The cradle of a welding positioner is open below, where grinding dust could reach the spindle's nut and lower bearing. A removable cover must close it. It carries no load.

From the crossing of tilt axis (x) and spindle axis (z, up):

- The opening spans x = −152.15 to 120.15 mm and y = ±73.7 mm. The cradle's lower edge is at z = −47 mm.
- Both long walls have two 4.5 mm holes, at x = 84 and −39 mm, z = −20 mm. Screws go in from outside. On the inside, other nuts start at z = 2.5 mm.
- The spindle ends at z = −34.5 mm. Its 45 mm bore must stay open for hoses.
- A motor, 86 mm in diameter, hangs through at x = −95, y = 18.5 mm. Its two round brush caps, 18 mm in diameter, measure 95 mm over their ends. Its square flange ends at z = −40 mm and the screw heads on it at −46 mm. The cover must come off downward over the motor.
- Yearly need: 300.

A light tray is enough, so I fold it from 1.21 mm 5052 aluminium, which bends without cracking and adds little to the mass that swings.

The long sides go inside the cradle's walls and rise to z = −12 mm. That covers the screw holes and stays below the nuts higher up. No hand can reach inside once the tray is up, so the sides carry M4 clinch nuts in four 5.4 mm holes. The short ends hold no screws and stop at z = −45 mm, 2 mm above the cradle's edge, just enough overlap to keep dust from flying straight in. They stand 0.3 mm clear of the end plates. The long sides have the same play: a tray as wide as the opening, 147.4 mm, jams with paint or a slightly wide fold. So it is 0.3 mm narrower on each side, 146.8 mm in all; the screws then draw the sides out to the walls.

The floor lies at z = −59 mm, below gearhead and spindle. A 98 mm hole passes the motor's brush caps, which need 96.7 mm over their edges, so the tray drops off without taking the motor out. A 48 mm hole keeps the spindle's bore open. Alone, both holes let dust in: a 6 mm ring stays open round the motor, and the spindle ends 23 mm above the floor, so dust can fly through the 48 mm hole onto the nut. So I glue a collar round that hole, turned from aluminium tube, 48 mm inside, 54 mm outside and 22 mm high. It ends 1.3 mm below the spindle, and only that slit stays open, so that the spindle turns free. Round the motor, where it passes the floor, goes a self-adhesive strip of silicone foam, 8 mm thick and 20 mm wide. The edge of the 98 mm hole squeezes it to 6 mm, and slides off it when the tray comes down. The low ends are folded first, then the sides; the collar is glued on last.

CAD program (build123d, mm):

```python
"""Cradle pan."""

from math import cos, radians, sin
from build123d import *

CRADLE_LEFT = -158
CRADLE_RIGHT = 126
CRADLE_Y = 76
CRADLE_BOTTOM = -47
DECK_T, WALL_T = 6.35, 2.28
FACING = 0.5
PAN_T, PAN_Z, PAN_RIM, PAN_GAP = 1.21, -59, -12, 0.3
PAN_SCREWS, PAN_SCREW_Z = (84, -39), -20
PAN_MOTOR_HOLE, PAN_SPINDLE_HOLE = 98, 48  # a foam strip on the motor fills the ring round it
COLLAR_D, COLLAR_H = 54, 22  # ends 1.3 below the spindle
MODULE = 1.5
GEAR_TEETH = 84
PINION_TEETH = 21
PINION_ANGLE = 169
CENTRES = MODULE * (GEAR_TEETH + PINION_TEETH) / 2
PINION_X, PINION_Y = CENTRES * cos(radians(PINION_ANGLE)), CENTRES * sin(radians(PINION_ANGLE))
GEARHEAD_OFFSET = 18
MOTOR_X, MOTOR_Y = (v * (CENTRES + GEARHEAD_OFFSET) / CENTRES for v in (PINION_X, PINION_Y))
CLINCH = {4: (5.4, 7.9, 2), 6: (8.7, 11, 4)}
ABOVE = (Align.CENTER, Align.CENTER, Align.MIN)
X, Y, Z = Vector(1, 0, 0), Vector(0, 1, 0), Vector(0, 0, 1)


def facing(origin, z_dir, x_dir=None):
    return Plane(origin, x_dir=x_dir, z_dir=z_dir).location


def front(x, y, z):
    return facing((x, y, z), -Y, X)


def slab(xs, ys, zs):
    """A box between two values on each axis."""
    return Solid.make_box(*(abs(b - a) for a, b in (xs, ys, zs)), Plane((min(xs), min(ys), min(zs))))


def bend(centre, first, second, length, t):
    """A quarter bend in sheet t thick, of inside radius t, between two directions from its centre."""
    with BuildSketch(Plane(centre, x_dir=first, z_dir=first.cross(second))) as section:
        Circle(2 * t)
        Circle(t, mode=Mode.SUBTRACT)
        Rectangle(3 * t, 3 * t, align=(Align.MIN, Align.MIN), mode=Mode.INTERSECT)
    face = section.sketch.face()
    axis = first.cross(second) * length
    return Solid.extrude(face.moved(Location(axis * -0.5)), axis)


INSIDE_X = (CRADLE_LEFT + DECK_T - FACING, CRADLE_RIGHT - DECK_T + FACING)
INSIDE_Y = CRADLE_Y - WALL_T

t, (left, right), side = PAN_T, (INSIDE_X[0] + PAN_GAP, INSIDE_X[1] - PAN_GAP), INSIDE_Y - PAN_GAP
xs, half, knee = (left + 2 * t, right - 2 * t), side - 2 * t, PAN_Z + 2 * t
with BuildPart() as pan:
    add(slab(xs, (-half, half), (PAN_Z, PAN_Z + t)))
    for s in (1, -1):
        add(bend((sum(xs) / 2, s * half, knee), -Z, Y * s, xs[1] - xs[0], t))
        add(slab((left, right), (s * (side - t), s * side), (knee, PAN_RIM)))
    for x, s in zip(xs, (-1, 1)):
        add(bend((x, 0, knee), -Z, X * s, 2 * half, t))
        add(slab((x + s * t, x + s * 2 * t), (-half, half), (knee, CRADLE_BOTTOM + 2)))
    with Locations((MOTOR_X, MOTOR_Y, PAN_Z)):
        Cylinder(PAN_MOTOR_HOLE / 2, t, align=ABOVE, mode=Mode.SUBTRACT)
    with Locations((0, 0, PAN_Z + t)):  # the collar, glued to the floor
        Cylinder(COLLAR_D / 2, COLLAR_H, align=ABOVE)
    Hole(PAN_SPINDLE_HOLE / 2)
    with Locations(*[front(x, 0, PAN_SCREW_Z) for x in PAN_SCREWS]):
        Hole(CLINCH[4][0] / 2)

result = pan.part
```
